Inside a circuit breaker's gas-filled tank, a ring transformer measures the current of each phase, and this case insulates its wound ring and fixes it to the wall. The wound ring is 127 mm outside, 86 mm inside and 40 mm wide, with four insulated leads that must leave upward at its rim; a bushing's stub of 75 mm passes through and may stand 2 mm off centre, the next transformer's axis is 135 mm to the side, and from the mounting face there are 64 mm to the pole's end and from the axis 99 mm to the floor. The case hangs on two M6 weld studs, 76 mm above and below the axis, whose feet are 9 mm across and 1 mm high; no secondary conductor may lie bare in the gas, and we make 3,000 a year.

The resin is cast under vacuum round core, winding and the ends of the leads, so it fills the winding and no terminal is left bare in the tank.

- Bore: 80 mm gives the stub 2.5 mm all round, more than its 2 mm of float, and 3 mm of resin over the winding.
- Outside: 133 mm, again 3 mm over the winding. At 135 mm pitch that leaves 2 mm between neighbours, so there is no room for lugs at the sides.
- Lugs: 8 mm thick, above and below. At 76 mm the stud's axis lies 9.5 mm outside the ring's rim, enough for a 12 mm washer. A recess 10 mm wide and 1.5 mm deep takes each stud's foot, so the case lies flat.
- Width: 46 mm, of the 64 mm available.
- Leads: they leave through a 7 mm passage in the rim, 60 degrees above the horizontal and 20 mm from the mounting face.

The model, in build123d:

```python
"""Transformer case. The winding's start and its three taps come out as insulated leads: no secondary lies bare in the tank."""

import math
from build123d import *

def polar(radius, angle):
    return Vector(radius * math.cos(math.radians(angle)), radius * math.sin(math.radians(angle)))


def heading(way):
    return math.degrees(math.atan2(way.Y, way.X))


CLEAR = {3: 3.4, 4: 4.5, 5: 5.5, 6: 6.6, 8: 9, 10: 11, 12: 13.5, 16: 18}
STUD_COLLAR, STUD_COLLAR_H = 3, 1  # how much wider the foot of a flanged weld stud is
CT_BORE, CT_R, CT_W, CT_LUG, CT_LUG_T, CT_RESIN, CT_COPPER = 40, 66.5, 46, 76, 8, 3, 2.5
CT_OUTLET_D, CT_OUTLET_Z, CT_OUTLET_WAY = 7, 20, 60  # where the leads leave the resin, on the rim


def outline(*points, plane=Plane.XY):
    with BuildSketch(plane) as sketch:
        with BuildLine():
            Polyline(*points, close=True)
        make_face()
    return sketch.sketch


def half_section(*points):
    """Radius and height, to be revolved about z."""
    return outline(*points, plane=Plane.XZ)


def stepped(start, *steps, bore=0):
    """Half section of a turned piece: from start, each step is a diameter and where it ends."""
    points, z = [(bore / 2, start)], start
    for d, end in steps:
        points += [(d / 2, z), (d / 2, end)]
        z = end
    return half_section(*points, (bore / 2, z))


def arms(*chains):
    """Outline of a lever: each chain is a row of eyes (centre, radius) joined by their tangents."""
    with BuildSketch() as sketch:
        for chain in chains:
            eyes = [(Vector(centre), r) for centre, r in chain]
            for (a, ra), (b, rb) in zip(eyes, eyes[1:]):
                way, spread = heading(b - a), math.degrees(math.acos((ra - rb) / (b - a).length))
                with BuildLine():
                    Line(a + polar(ra, way - spread), b + polar(rb, way - spread))
                    ThreePointArc(b + polar(rb, way - spread), b + polar(rb, way), b + polar(rb, way + spread))
                    Line(b + polar(rb, way + spread), a + polar(ra, way + spread))
                    ThreePointArc(a + polar(ra, way + spread), a - polar(ra, way), a + polar(ra, way - spread))
                make_face()
    return sketch.sketch


def discs(d, points=((0, 0),), plane=Plane.XY):
    with BuildSketch(plane) as sketch:
        with Locations(*points):
            Circle(d / 2)
    return sketch.sketch


def pierce(sketch):
    extrude(sketch, 1000, both=True, mode=Mode.SUBTRACT)


def drill(d, points=((0, 0),), plane=Plane.XY, depth=None):
    """Holes square to the plane: through, or so deep along its normal."""
    if depth is None:
        pierce(discs(d, points, plane))
    else:
        extrude(discs(d, points, plane), depth, mode=Mode.SUBTRACT)


def raise_plate(sketch, t):
    extrude(sketch, t, dir=(0, 0, 1))


def stud_holes(d, points, wider=0):
    drill(CLEAR[d] + wider, points)
    drill(d + STUD_COLLAR + 1 + wider, points, depth=STUD_COLLAR_H + 0.5)


def ct_section(inset, r=CT_R, width=CT_W):
    return stepped(inset, (2 * (r - inset), width - inset), bore=2 * (CT_BORE + inset))


def ct_outlet(r, way, d=CT_OUTLET_D):
    """The room of the leads that are cast in, from the core to the rim."""
    with BuildPart(mode=Mode.PRIVATE) as leads:
        extrude(discs(d, plane=Plane(polar(r, way) + Vector(0, 0, CT_OUTLET_Z), z_dir=polar(1, way))), (r - CT_BORE) / 2, both=True)
    return leads.part


def ring_core(r, width, copper):
    with BuildPart() as core:
        revolve(ct_section(CT_RESIN + copper, r, width), Axis.Z)
    return core.part


def ring_winding(r, width, copper, way):
    """Its turns leave a gap round the leads, which the resin fills."""
    with BuildPart() as winding:
        revolve(ct_section(CT_RESIN, r, width), Axis.Z)
        revolve(ct_section(CT_RESIN + copper, r, width), Axis.Z, mode=Mode.SUBTRACT)
        add(ct_outlet(r, way, CT_OUTLET_D + 1), mode=Mode.SUBTRACT)
    return winding.part


def make_ct_core():
    return ring_core(CT_R, CT_W, CT_COPPER)


def make_ct_winding():
    return ring_winding(CT_R, CT_W, CT_COPPER, CT_OUTLET_WAY)


lugs, inserts = [(0, s * CT_LUG) for s in (1, -1)], [make_ct_core(), make_ct_winding(), ct_outlet(CT_R, CT_OUTLET_WAY)]
with BuildPart() as case:
    raise_plate(arms([(lugs[0], 10), ((0, 0), 30), (lugs[1], 10)]), CT_LUG_T)
    revolve(ct_section(0), Axis.Z)
    drill(2 * CT_BORE)
    stud_holes(6, lugs)
    for insert in inserts:
        add(insert, mode=Mode.SUBTRACT)

result = case.part
```
